We need the last gear of the train that rolls the robot's forearm. It bolts to the end of the spindle and turns at up to 300°/s with 110 N m at peak.

Take the spindle's end face as datum, rearward positive. The spindle is 130 across. Its bearing's inner ring ends at −4, with a 0.5 shim against it, and the gear must press on that shim, which reaches 140 across. Six M6 screws and a 6 mm dowel sit on a 110 circle. Two 16 mm shafts pass through, 52 either side of the axis. Seen from the rear and counted anticlockwise from a shaft, the screws sit at 30° and every 60° from there, and the dowel at 60°.

The idler has 41 teeth of module 1.5, 15 wide from 0 to 15, at a centre distance of 120.75. The gear case is 188 across. A lip seal of 140 bore runs from 18.5 to 28.5. Behind the gear, at 31, sits a ring with a spigot of 70, 3 long. The teeth run in grease, and play must be small. Make 200 a year.

Centre distance and idler give 2 × 120.75 / 1.5 − 41 = 120 teeth. The pitch diameter is 180 and the tips are at 183, inside the 188 case.

At 110 N m the tooth force is 110 / 0.09 = 1,220 N. Over 15 mm of width that is about 120 MPa at the root, so hardened teeth are not needed for strength. I use 42CrMo4, tempered to 30 HRC before cutting. The blank is turned and drilled, the registers and seal track are ground, and the teeth are hobbed last on the ground register. No quench follows to distort them. Each tooth is thinned by only 0.03.

A short nose, 142 across outside, slides over the 130 spindle. It centres the gear and presses the shim. Behind the teeth, a 140 boss is the seal's track. The 70 bore takes the ring's spigot, and two 20 mm holes clear the shafts.

The model, in build123d:

```python
"""Roll gear. z points rearward, and the spindle's end face lies at z = 80; the shafts lie on the x axis."""

import math
from collections import namedtuple
from dataclasses import dataclass
from build123d import *

PLAY = 0.04
LEAD = 0.5
CLEARANCE = {3: 3.4, 4: 4.5, 5: 5.5, 6: 6.6, 8: 9, 12: 13.5, 16: 18}
COUNTERBORE = {4: 8, 5: 10, 6: 11, 8: 14, 12: 20}
KEY_W = 5
KEY_WAY = 2.3
Servo = namedtuple("Servo", "frame length flange pilot pcd screw shaft shaft_l key end_screw terminal cover_step")
TURN_MOTOR = Servo(115, 215, 12, 110, 130, 8, 22, 45, 6, 6, 13, 0)
ARM_MOTOR = Servo(90, 175, 10, 80, 100, 6, 14, 30, KEY_W, 5, 0, 0)
Ring = namedtuple("Ring", "bore d width")  # bearings and seals
REAR_BEARING = Ring(130, 165, 18)
REAR_SEAL = Ring(140, 160, 10)
SPINDLE_SHIM = Ring(130.2, 140, 0.5)
MITRE_KEY_W = 2
REAR_BEARING_X = 58
MODULE = 1.5
WHEEL_TEETH = 120
GEAR_X = 80
GEAR_W = 15
BACKLASH = 0.03  # off each tooth; the flanks are hobbed last, in steel tempered to 30 HRC, where a gear grinder would finish hardened ones
SPINDLE_PCD = 110
SHAFT_Z = 52
SHAFT_HOLE = 20
WHEEL_BORE = 70
RING_X = (111, 167)


def polar(r, degrees):
    return r * math.cos(math.radians(degrees)), r * math.sin(math.radians(degrees))


def circle(frame, pcd, count, start=0):
    """Places on a bolt circle."""
    return [frame * Rot(0, 0, start + 360 * k / count) * Pos(pcd / 2, 0, 0) for k in range(count)]


def chamfered(profile):
    """Corners (r, z) of a half section; a third number chamfers that corner."""
    out = []
    for before, here, after in zip(profile[-1:] + profile, profile, profile[1:] + profile[:1]):
        if len(here) == 2:
            out.append(here)
            continue
        for other in (before, after):
            share = here[2] / math.dist(here[:2], other[:2])
            out.append((here[0] + (other[0] - here[0]) * share, here[1] + (other[1] - here[1]) * share))
    return out


def half_section(profile, axis=Axis.Z):
    """The sketch to revolve about z, or about x."""
    return Face(Wire.make_polygon([(r, 0, z) if axis == Axis.Z else (z, 0, r) for r, z in chamfered(profile)]))


def tube(bore, d, start, end, edge=0):
    """Half section of a plain ring."""
    return [(r, z, edge) if edge and r else (r, z) for r, z in ((bore / 2, start), (d / 2, start), (d / 2, end), (bore / 2, end))]


@dataclass
class Holes:
    """A pattern of like holes. Each place lies at the mouth, with z pointing out of the metal."""
    places: list
    d: float
    depth: float
    through: bool = True
    thread: int = 0
    tapped: float = 0
    sink: float = 0
    sunk: float = 0
    reamed: bool = False
    cone: float = 0

    def cutter(self):
        profile = [(0, 0)] + ([(self.sink / 2, 0), (self.sink / 2, -self.sunk)] if self.sunk else [])
        if self.thread:
            profile += [(self.thread / 2, -self.sunk), (self.thread / 2, -self.tapped)]
        if self.cone:
            profile.append((self.cone / 2, 0))
        if self.tapped < self.depth:
            profile += [(self.d / 2, (self.d - self.cone) / 2 if self.cone else -(self.tapped or self.sunk)), (self.d / 2, -self.depth)]
        profile.append((0, -self.depth - (0 if self.through else 0.3 * self.d)))
        return Solid.revolve(half_section(profile), 360, Axis.Z)

    def seats(self, frame=Location(), above=0):
        """Where the heads of the screws bear."""
        return [frame * place * Pos(0, 0, above - self.sunk) for place in self.places]


def clear(places, screw, depth, sunk=0):
    return Holes(places, CLEARANCE[screw], depth, sink=COUNTERBORE[screw] if sunk else 0, sunk=sunk)


def reamed(places, d, depth, through=False):
    return Holes(places, d, depth, through, reamed=True)


def drill(*patterns):
    """Cuts hole patterns into the part that is being built."""
    for holes in patterns:
        cutter = holes.cutter()
        add([cutter.moved(place) for place in holes.places], mode=Mode.SUBTRACT)


def keyway(shaft, width, start, end):
    """The keyway of a hub, toward +x."""
    return Solid.make_box(shaft / 2 + {MITRE_KEY_W: 1, KEY_W: KEY_WAY, TURN_MOTOR.key: 2.8}[width], width, end - start, Plane((0, -width / 2, start)))


def flank(teeth, module, radius, backlash):
    """Half the angle that an involute tooth of 20 degrees covers at a radius."""
    pitch, pressure = module * teeth / 2, math.radians(20)
    roll = math.acos(min(1, pitch * math.cos(pressure) / radius))
    return (math.pi * module / 2 - backlash) / (2 * pitch) + math.tan(pressure) - pressure - math.tan(roll) + roll


def gear_outline(teeth, z):
    """The outline of a spur gear, with a tooth on +x."""
    pitch = MODULE * teeth / 2
    root, tip = pitch - 1.25 * MODULE, pitch + MODULE
    start = max(root, pitch * math.cos(math.radians(20)))
    edges = []
    for k in range(teeth):
        def at(r, side, k=k):
            return Vector(*polar(r, 360 * k / teeth + side * math.degrees(flank(teeth, MODULE, r, BACKLASH))), z)
        for side in (-1, 1):
            edges.append(Edge.make_three_point_arc(at(start, side), at((start + tip) / 2, side), at(tip, side)))
            if start > root:
                edges.append(Edge.make_line(at(root, side), at(start, side)))
        edges += [Edge.make_three_point_arc(at(tip, -1), at(tip, 0), at(tip, 1)), Edge.make_line(at(root, 1), at(root, -1, k + 1))]
    return Wire(edges)


SPINDLE_SCREWS, SPINDLE_DOWEL = circle(Location(), SPINDLE_PCD, 6, 30), Pos(*polar(SPINDLE_PCD / 2, 60), 0)
SHAFT_PLACES = [Pos(side * SHAFT_Z, 0, 0) for side in (-1, 1)]
GEAR_END = GEAR_X + GEAR_W


def tip(teeth):
    return MODULE * (teeth + 2) / 2


PINION_BORE = ARM_MOTOR.shaft
COLLAR_FACE = REAR_BEARING_X + REAR_BEARING.width + SPINDLE_SHIM.width  # the shim sets the preload of the two bearings
REGISTER, WHEEL_NOSE = REAR_BEARING.bore + PLAY, SPINDLE_SHIM.d + 2
WHEEL = [(WHEEL_BORE / 2, GEAR_X), (REGISTER / 2, GEAR_X), (REGISTER / 2, COLLAR_FACE, LEAD), (WHEEL_NOSE / 2, COLLAR_FACE),
         (WHEEL_NOSE / 2, GEAR_X), (tip(WHEEL_TEETH), GEAR_X), (tip(WHEEL_TEETH), GEAR_END), (REAR_SEAL.bore / 2, GEAR_END), (REAR_SEAL.bore / 2, RING_X[0], 1.5),
         (WHEEL_BORE / 2, RING_X[0], LEAD)]
WHEEL_FACE, WHEEL_T = Pos(0, 0, RING_X[0]), RING_X[0] - GEAR_X
WHEEL_HOLES = [clear([WHEEL_FACE * p for p in SPINDLE_SCREWS], 6, WHEEL_T), reamed([WHEEL_FACE * SPINDLE_DOWEL], 6, WHEEL_T, True),
               Holes([WHEEL_FACE * p for p in SHAFT_PLACES], SHAFT_HOLE, WHEEL_T)]


def spur_gear(blank, teeth, *patterns, keyed=False):
    with BuildPart() as gear:
        revolve(half_section(blank), Axis.Z)
        revolve(half_section(tube(2 * tip(teeth) - 5 * MODULE, 2 * tip(teeth) + 2, GEAR_X, GEAR_END)), Axis.Z, mode=Mode.SUBTRACT)
        core = Wire.make_circle(tip(teeth) - 3 * MODULE, Plane.XY.offset(GEAR_X))
        extrude(Face(gear_outline(teeth, GEAR_X), [core]), amount=GEAR_W, dir=(0, 0, 1))
        if keyed:
            add(keyway(PINION_BORE, KEY_W, GEAR_X, GEAR_END), mode=Mode.SUBTRACT)
        drill(*patterns)
    return gear.part


result = spur_gear(WHEEL, WHEEL_TEETH, *WHEEL_HOLES)
```
